Design the body of an F-type vacuum fork that carries a 100 mm, 10 g wafer at up to 3 g. We need 100 a year and have no kiln.

Measure X from the tail end and Y from the straight long edge. The robot's holder takes a tail 22 mm wide and clamps it to X = 18. Its two keys, 6 mm long and centred at X = 9.5, reach 1 mm into the tail's sides. An O-ring, 4 mm bore by 1 mm section, seals on the back at X = 9.5, Y = 11 and supplies 0.6 bar below ambient.

The wafer lies flat on top, centred at X = 73, Y = 21.6. Grip it over at least 50 by 30 mm, cover at most 35% of its back and don't scratch it. Fingers go on the far side only, within Y = 55.

Thickness may reach 3.2 mm. The far end, at most at X = 113, must survive a 3 N push.

Air has to get from the wafer to the O-ring without crossing the clamped tail in the open, so the passages are buried. Vat-printed resin forms them in one piece, with no cover to bond; the suction face is then milled flat. The program gives finished sizes, so print this face 0.3 mm higher, without grooves but with the holes run through, and cut the grooves (2 mm ball cutter, 0.2 mm deep) and the rim's round after it is flat.

Three 10 mm fingers on a 22 mm spine spread the grip over 62 by 37 mm and cover about 32% of the wafer. Grooves 1.2 mm wide join 36 holes of 0.8 mm and open 280 mm², which gives 17 N. The holes alone would give 1.1 N.

Passages 0.8 mm high between 0.8 mm skins, under a 0.2 mm groove, make the plate 2.6 mm thick. A 3 N push then gives about 28 MPa at the first finger's holes, against about 45 MPa for the resin. Resin is soft, though: with the wafer on, the far end sinks about 0.19 mm at rest and 0.57 mm at 3 g, so this fork serves for trials of fit and air, not for a wafer line. A line needs the same body in alumina, about 150 times as stiff, printed and fired by a shop that has a kiln.

Notches 6.5 mm long and 1.5 mm deep clear the keys. The 3 mm port stays inside the O-ring's sealing line despite that play. The face's rim is rounded to 0.2 mm to spare the wafer.

CAD program (CadQuery, mm):

```python
"""Chuck body, at its finished sizes: the print needs stock on the suction face."""

import math

import cadquery as cq

LENGTH = 102
SPINE_W = 22
FINGERS = 3
FINGER_W = 10
FINGER_L = 26
FINGER_PITCH = 23
FIRST_FINGER_X = 39.5
CORNER_R = 3
FACE_EDGE_R = 0.2  # keeps the rim from scratching a wafer
BACK_CHAMFER = 0.3  # leads the tail into the host's holder
NOTCH_X = 9.5
NOTCH_L = 6.5
NOTCH_DEPTH = 1.5
NOTCH_R = 0.3
HOLE_D = 0.8
HOLE_PITCH = 5.3
COLUMN_HOLES = 8
STEPS_BETWEEN_FINGERS = 3
ROW_START_X = 33
ROW_END_X = 95
GROOVE_W = 1.2
GROOVE_DEPTH = 0.2
SKIN = 0.8  # under each passage, and between it and its groove
PASSAGE_W = 2
PASSAGE_H = 0.8
PORT_D = 3  # in the back, and the print's drain; stays inside the holder's O-ring 4 x 1 wherever the keys let the tail lie
THICKNESS = SKIN + PASSAGE_H + SKIN + GROOVE_DEPTH
MID_Y = SPINE_W / 2
FINGER_XS = [FIRST_FINGER_X + k * FINGER_PITCH for k in range(FINGERS)]
ROW_YS = [MID_Y - HOLE_PITCH / 2, MID_Y + HOLE_PITCH / 2]
COLUMN_YS = [ROW_YS[0] + (k - 1) * HOLE_PITCH for k in range(COLUMN_HOLES)]
BETWEEN_XS = [x + k * FINGER_PITCH / STEPS_BETWEEN_FINGERS for x in FINGER_XS[:-1] for k in range(1, STEPS_BETWEEN_FINGERS)]
HOLES = [(x, y) for x in FINGER_XS for y in COLUMN_YS] + [(x, y) for x in (ROW_START_X, *BETWEEN_XS, ROW_END_X) for y in ROW_YS]
ROW_L = ROW_END_X - ROW_START_X
ROW_MID_X = ROW_START_X + ROW_L / 2
COLUMN_L = COLUMN_YS[-1] - COLUMN_YS[0]
COLUMN_MID_Y = COLUMN_YS[0] + COLUMN_L / 2
PASSAGE_Z = SKIN + PASSAGE_H / 2


def groove_form(length):
    """A round-bottomed groove along X with ball ends, sunk into the face z = 0."""
    radius = GROOVE_W**2 / (8 * GROOVE_DEPTH) + GROOVE_DEPTH / 2
    centre_z = radius - GROOVE_DEPTH
    end = length / 2
    diagonal = radius * math.sqrt(0.5)
    return (
        cq.Workplane("XY", origin=(0, 0, centre_z))
        .moveTo(-end - radius, 0)
        .threePointArc((-end - diagonal, diagonal), (-end, radius))
        .lineTo(end, radius)
        .threePointArc((end + diagonal, diagonal), (end + radius, 0))
        .close()
        .revolve(360, (0, 0), (1, 0))
    )


row_groove = groove_form(ROW_L)
column_groove = groove_form(COLUMN_L).rotate((0, 0, 0), (0, 0, 1), 90)

# Plate: spine, fingers and notched tail
fingers = (
    cq.Workplane("XY")
    .pushPoints([(x, SPINE_W + FINGER_L / 2) for x in FINGER_XS])
    .rect(FINGER_W, FINGER_L)
    .extrude(THICKNESS)
)
notches = (
    cq.Workplane("XY")
    .pushPoints([(NOTCH_X, 0), (NOTCH_X, SPINE_W)])
    .rect(NOTCH_L, 2 * NOTCH_DEPTH)
    .extrude(THICKNESS)
    .edges("|Z")
    .fillet(NOTCH_R)
)
body = (
    cq.Workplane("XY")
    .rect(LENGTH, SPINE_W, centered=False)
    .extrude(THICKNESS)
    .union(fingers)
    .edges("|Z")
    .fillet(CORNER_R)
    .cut(notches)
    .faces(">Z")
    .edges()
    .fillet(FACE_EDGE_R)
    .faces("<Z")
    .edges()
    .chamfer(BACK_CHAMFER)
)

# Two mains that meet in a bend at the port, and a branch into each finger
near, far = [(NOTCH_X + HOLE_PITCH / 2, y) for y in ROW_YS]
mains = (
    cq.Workplane("XY", origin=(0, 0, SKIN))
    .moveTo(ROW_END_X, ROW_YS[0])
    .lineTo(*near)
    .threePointArc((NOTCH_X, MID_Y), far)
    .lineTo(ROW_END_X, ROW_YS[1])
    .wire()
    .offset2D(PASSAGE_W / 2)
    .extrude(PASSAGE_H)
)
branches = (
    cq.Workplane("XY", origin=(0, 0, SKIN))
    .pushPoints([(x, COLUMN_MID_Y) for x in FINGER_XS])
    .slot2D(COLUMN_L + PASSAGE_W, PASSAGE_W, 90)
    .extrude(PASSAGE_H)
)
body = body.cut(mains.union(branches))

# Vacuum port through the back skin, between the notches
port = cq.Workplane("XY").center(NOTCH_X, MID_Y).circle(PORT_D / 2).extrude(SKIN + PASSAGE_H)
body = body.cut(port)

# Suction holes through the front skin; each passage is flushed through the one at its end, with the others covered
holes = (
    cq.Workplane("XY", origin=(0, 0, THICKNESS))
    .pushPoints(HOLES)
    .circle(HOLE_D / 2)
    .extrude(-(THICKNESS - PASSAGE_Z))
)
body = body.cut(holes)

# Face grooves, which spread the vacuum under the wafer
for y in ROW_YS:
    body = body.cut(row_groove.translate((ROW_MID_X, y, THICKNESS)))
for x in FINGER_XS:
    body = body.cut(column_groove.translate((x, COLUMN_MID_Y, THICKNESS)))

result = body
```
